- Carries the root of a folding drone arm between two hub plates 21 mm apart, and turns by hand through 57°.
- Datum: the upright pivot, a steel sleeve 5 mm in diameter, where it crosses the arm's axis midway between the plates. x points outward.
- The arm is a tube, 16 mm outside and 14 mm inside, bonded in, with its end at x = −9. It comes cross-drilled 5.1 mm at x = 0, where the sleeve passes through it. Three 2.2 mm leads leave that end.
- A sprung latch peg, 6 mm in diameter at its foot and tapering above, stands 3 mm above the lower plate at x = 25, y = 12.5, on the trailing side as the arm spreads. It must lock the block there.
- Half the arms swing the other way.
- Load: 21 N upward at x = 343. The motor's reaction puts 16 N on the peg.
- Wet, no lubricant.
- 400 a year.

The pivot alone cannot take the arm's moment, so the block's flat faces bear on both plates. I make it 38 mm long, from x = −10.5 to 27.5. The thrust then presses 21 × 353.5 / 38 = 195 N on the upper plate at the outer end. A height of 20.8 mm leaves 0.2 mm to slide. Printed PA12 holds only about ±0.3 mm, so a block could come out at 21.1 mm and jam. The program gives the finished height: both flat faces are printed 0.2 mm proud, and rubbed down to 20.8 mm.

PA12 runs dry against metal and needs no tool at 400 a year. It is printed with the tube's bore upright, so the bore comes out round. That bore is 16.3 mm, which leaves room for adhesive. At ±0.3 mm it could come out at 16.0 mm, with no room left, and the sleeve's 5.2 mm hole at 4.9 mm, too small for the sleeve. Both are opened to size before the tube is bonded in. A 1.5 mm lip with a 13 mm hole stops the tube and keeps the leads off its cut edge.

The peg's foot bites 1 mm into the trailing side, in a seat 3.5 mm deep. I put the same seat at the top and the bottom of that side. Turned over, the block then serves an arm that swings the other way.

CAD program (OpenSCAD, mm):

```openscad
// Pivot block. Bonded round the tube's root; its faces slide on both plates and take the arm's bending moment.

$fn = 96;
eps = 0.01;

SIDES = [1, -1];  // top, bottom
LEAD_IN = 0.5;
FIT = 0.3;  // play of a printed piece that is pushed on or bonded
PLATE_GAP = 21;
CLAMP_X = [32, 71];
PIVOT_R = CLAMP_X[0];
SLEEVE_D = 5;
BLOCK_W = 21;
BLOCK_NOSE = 27.5;
BLOCK_LIP = 1.5;
BLOCK_PLAY = 0.2;
// the latch's peg, measured from the pivot
PEG_X = 25;
PEG_Y = 12.5;
PEG_D = 6;
PEG_RISE = 3;
PEG_PLAY = 0.5;
TUBE_D = 16;
TUBE_BORE = 14;
TUBE_ROOT = 23;

root = TUBE_ROOT - PIVOT_R;
height = PLATE_GAP - BLOCK_PLAY;

module rounded_rectangle(w, h, r) {
    offset(r = r) square([w - 2 * r, h - 2 * r], center = true);
}

module tube_seat() {
    r = (TUBE_D + FIT) / 2;
    translate([root, 0, 0]) rotate([0, 90, 0])
        cylinder(r = r, h = BLOCK_NOSE - root + eps);
    translate([BLOCK_NOSE - LEAD_IN, 0, 0]) rotate([0, 90, 0])
        cylinder(r1 = r, r2 = r + LEAD_IN + eps, h = LEAD_IN + eps);
}

module block() {
    difference() {
        translate([root - BLOCK_LIP, 0, 0]) rotate([90, 0, 90])
            linear_extrude(BLOCK_NOSE - root + BLOCK_LIP)
                difference() {
                    rounded_rectangle(BLOCK_W, height, 1);
                    circle(TUBE_BORE / 2 - 0.5);  // the lip stops the tube, and keeps the leads off its edge
                }
        tube_seat();
        cylinder(r = (SLEEVE_D + BLOCK_PLAY) / 2, h = height + 2 * eps, center = true);
        // Seats for the latch's peg, both on the trailing side: the block is turned over for the other hand.
        for (side = SIDES)
            translate([PEG_X, PEG_Y, side * height / 2])
                cylinder(r = (PEG_D + PEG_PLAY) / 2, h = 2 * (PEG_RISE + PEG_PLAY), center = true);
    }
}

block();
```
